On the left track of a small demolition machine, one cap design must serve two places, 120 pieces a year in all. At the drive end it bears on a sprocket hub's face, 128 mm across with a 32 mm bore, and holds the hub on the motor's shaft, which ends 27.9 mm below that face; at the front it bears on the frame, covers a slot 25.4 mm wide and 49.4 long, and clamps a 25 mm idler axle that ends 0.5 mm below the surface. Both shafts have an M8 thread in their centre, the cap may stand out 15 mm at most because the machine passes doorways, and it scrapes along walls and rubble.

Both places offer one central M8 thread, so the cap is a disc with one screw. I make it 128 mm in diameter. That matches the sprocket hub and laps the idler's slot well past its ends wherever the axle stands.

It is laser cut from 12.7 mm S355, then drilled 9 mm and countersunk to 18 mm. The screw's head lies flush, so a wall can't shear it off. The countersink is 4.5 mm deep, and 8.2 mm of steel remain under it to bridge the 32 mm bore.

The disc needs no spigot: the shaft locates the hub, and the idler's axle must stay free to slide when the screw is slackened. Screws of different lengths, 55 and 25 mm, make up for the different depths of the shafts.

The model, in CadQuery:

```python
"""Hub cap."""

import cadquery as cq

T13 = 12.7
CLEAR = {4: 4.5, 6: 6.6, 8: 9, 10: 11, 12: 13.5}  # clearance holes
COUNTERSINK = 18
HUB_D = 128

result = (
    cq.Workplane("XY")
    .circle(HUB_D / 2)
    .extrude(T13)
    .faces(">Z")
    .workplane()
    .cskHole(CLEAR[8], COUNTERSINK, 90)
)
```
